In an air-driven pin locator, this part lies between a guide housing and a cylinder's front cap. It closes the housing's open end and keeps the piston rod's seal in its recess.

Requirements, from the centre of the body's 120 x 48 mm section:
- A 16 mm piston rod slides through the centre.
- The seal above is 24 mm outside, in a recess open toward this part. At 6 bar it is pushed down with about 150 N.
- The housing's opening below is 100 x 38 mm.
- Four M6 tie rods pass at (±52.5, ±16) and clamp the stack with 20 kN in all.
- Two 4 mm dowels at (±55, 9) stand 14 mm out of the housing and must enter the cap by at least 3 mm.
- Greasy, dusty welding cell.
- 1,200 a year.

The part is a flat spacer that must cover two openings and line up two neighbours. I mill it from 6061-T6 flat bar in two set-ups and anodise it.

The outline follows the body at 120 x 48 mm, with edges broken by 0.4 mm. At 10 mm thick it leaves 4 mm of each dowel for the cap.

The centre hole is 17 mm. The rod clears it by 0.5 mm a side, so the bush alone guides the rod, and a 3.2 mm wide ledge remains under the 24 mm seal. The tie-rod holes are 6.6 mm, because the rods only clamp. The dowel holes are 4.05 mm, a close slip fit, and do the locating. Both lie on the same side of the centre line, so the front cap fits one way only. All holes are chamfered at both ends.

The model, in build123d:

```python
"""Intermediate plate."""

from collections import namedtuple
from build123d import *

Blind = namedtuple("Blind", "d depth core drilled")  # a tapped or reamed hole over its drilled core
UP = (Align.CENTER, Align.CENTER, Align.MIN)
LEAD = 0.3  # chamfer at the mouth of a hole
EDGE = 0.4  # broken edges
WIDTH = 120
THICK = 48
PLATE_L = 10
TIE_X, TIE_Y = 52.5, 16
TIE_PLACES = [(s * TIE_X, t * TIE_Y) for s, t in ((-1, -1), (1, -1), (1, 1), (-1, 1))]
TIE_HOLE = 6.6
DOWEL_PLACES = [(-55, 9), (55, 9)]  # both toward the back, so that the cap fits one way only
DOWEL_SLIP = Blind(4.05, 5, 3.8, 6)
PLATE_ROD_HOLE = 17


def turned(*outline):
    """A solid of revolution about z from its half section (r, z)."""
    with BuildPart() as solid:
        with BuildSketch(Plane.XZ):
            Polygon(*outline, align=None)
        revolve(axis=Axis.Z)
    return solid.part


def bore(d, depth, lead=LEAD, far_lead=0):
    """The room of a flat-bottomed or through hole with its lead-in, from z = 0 down."""
    r = d / 2
    far = [(r, far_lead - depth), (r + far_lead, -depth)] if far_lead else [(r, -depth)]
    return turned((0, 0), (r + lead, 0), (r, -lead), *far, (0, -depth))


def top(z):
    return Plane.XY.offset(z)


def stack_block(length):
    """A length of the body's section with its edges broken."""
    with BuildPart() as block:
        Box(WIDTH, THICK, length, align=UP)
        chamfer(block.edges(), EDGE)
    return block.part


with BuildPart() as plate:
    add(stack_block(PLATE_L))
    with Locations(top(PLATE_L)):
        for d, places in ((PLATE_ROD_HOLE, [(0, 0)]), (TIE_HOLE, TIE_PLACES), (DOWEL_SLIP.d, DOWEL_PLACES)):
            with Locations(*places):
                add(bore(d, PLATE_L, LEAD, LEAD), mode=Mode.SUBTRACT)

result = plate.part
```
